A felt pen stands upright in the holder of a drawing toy, and this cap covers its upper part and keeps it from riding up. Parents take it off by hand to change the pen, many times over.

Measure from the flat seat, 19 mm across, on which the cap stands. The pen is 10 mm thick and ends 32.1 mm up. Around it rises a spigot 9 mm high, 13.2 mm across at its top and 13.4 mm at its foot. Two of its sides are springy tongues with barbs 14 mm across, widest at 7.3 mm, which lead in at 20° and let go at 50°. The cap travels with the pen close past the robot's face, so keep it within the seat's width and under 45 mm high. A child will grip it, so no sharp edges. We'll order 100,000 a year.

Repeated snapping asks for a plastic that stretches and recovers, so the cap is moulded in polypropylene.

It is a slim cone, 17 mm across at the seat and 13 mm near its rounded top, 39.9 mm high. The bore fits the spigot with 0.1 mm on diameter at its top and opens slightly toward the mouth. A groove runs all round inside, so the cap snaps on at any angle. The groove is only about 0.35 mm deep, and the soft cap can be stripped off the ring that forms it, without a collapsing core.

Above the spigot the bore narrows to 10.5 mm and steadies the pen's end. A small peg under the roof stops 0.3 mm above the pen. It holds the pen down without clamping it, so a slightly long pen still lets the cap close.

The part in build123d (millimetres):

```python
"""Pen cap, upright on the pen's axis. z = 0 is the tip of the pen's nib; the seat lies at HUB_TOP, z = 57.9."""

import math
from build123d import *

DRAFT, LONG_DRAFT = 1, 0.6
PLAY = 0.2  # the groove's spare height over the barbs; a tenth of it is its spare depth
ARM_Z = 50.3
ARM_T = 5
ARM_GAP = 0.1
SLEEVE_SPIGOT_D = 13.2
SLEEVE_SPIGOT_H = 9
BARB_D = 14
BARB_AT = 1.6
PEN_PLAY = 0.3
CAP_D, CAP_TOP_D, CAP_EDGE_Z, CAP_TOP_Z, CAP_WALL = 17, 13, 95.8, 97.8, 1.3
PEN_L = 90
PEN_BORE = 10.3
RIGHT_FOREARM_Z = ARM_Z + ARM_T + ARM_GAP
HUB_TOP = RIGHT_FOREARM_Z + ARM_T / 2


def slope(angle):
    return math.tan(math.radians(angle))


def post(d, root, tip, draft=LONG_DRAFT):
    """A round boss or core pin on the z axis, d across at its tip and wider at its root."""
    plane = Plane((0, 0, root), z_dir=(0, 0, tip - root))
    return Solid.make_cone(d / 2 + abs(tip - root) * slope(draft), d / 2, abs(tip - root), plane)


def barb_ring(play):
    """The barbs' section, turned about the pen: it leads in at 20 degrees and lets go at 50. With play, the cap's groove."""
    root, tip, z = SLEEVE_SPIGOT_D / 2 - 0.1, BARB_D / 2 + play / 10, HUB_TOP + SLEEVE_SPIGOT_H - BARB_AT
    with BuildPart() as part:
        with BuildSketch(Plane.XZ):
            Polygon((root, z - 0.2 - (tip - root) / slope(50)), (tip, z - 0.2), (tip, z + play), (root, z + play + (tip - root) / slope(20)), align=None)
        revolve(axis=Axis.Z)
    return part.part


bore, ceiling = SLEEVE_SPIGOT_D / 2 + 0.05, CAP_EDGE_Z - 0.2
with BuildPart() as part:
    with BuildSketch(Plane.XZ) as section:
        with BuildLine():
            Polyline((0, CAP_TOP_Z), (0, CAP_TOP_Z - CAP_WALL - 0.3), (PEN_BORE / 2 - 0.1, ceiling - 0.7), (PEN_BORE / 2 + 0.1, PEN_L), (bore, HUB_TOP + SLEEVE_SPIGOT_H + 0.5),
                     (bore + SLEEVE_SPIGOT_H * slope(LONG_DRAFT), HUB_TOP + 0.4), (bore + 0.5, HUB_TOP), (CAP_D / 2, HUB_TOP), (CAP_TOP_D / 2, CAP_EDGE_Z))
            TangentArc((0, CAP_TOP_Z), (CAP_TOP_D / 2, CAP_EDGE_Z), tangent=(1, 0))
        make_face()
        fillet(section.vertices().sort_by_distance((CAP_TOP_D / 2, CAP_EDGE_Z, 0))[0], 0.8)
    revolve(axis=Axis.Z)
    add(barb_ring(PLAY), mode=Mode.SUBTRACT)
    add(post(2.4, CAP_TOP_Z - 1, PEN_L + PEN_PLAY, DRAFT))

result = part.part
```
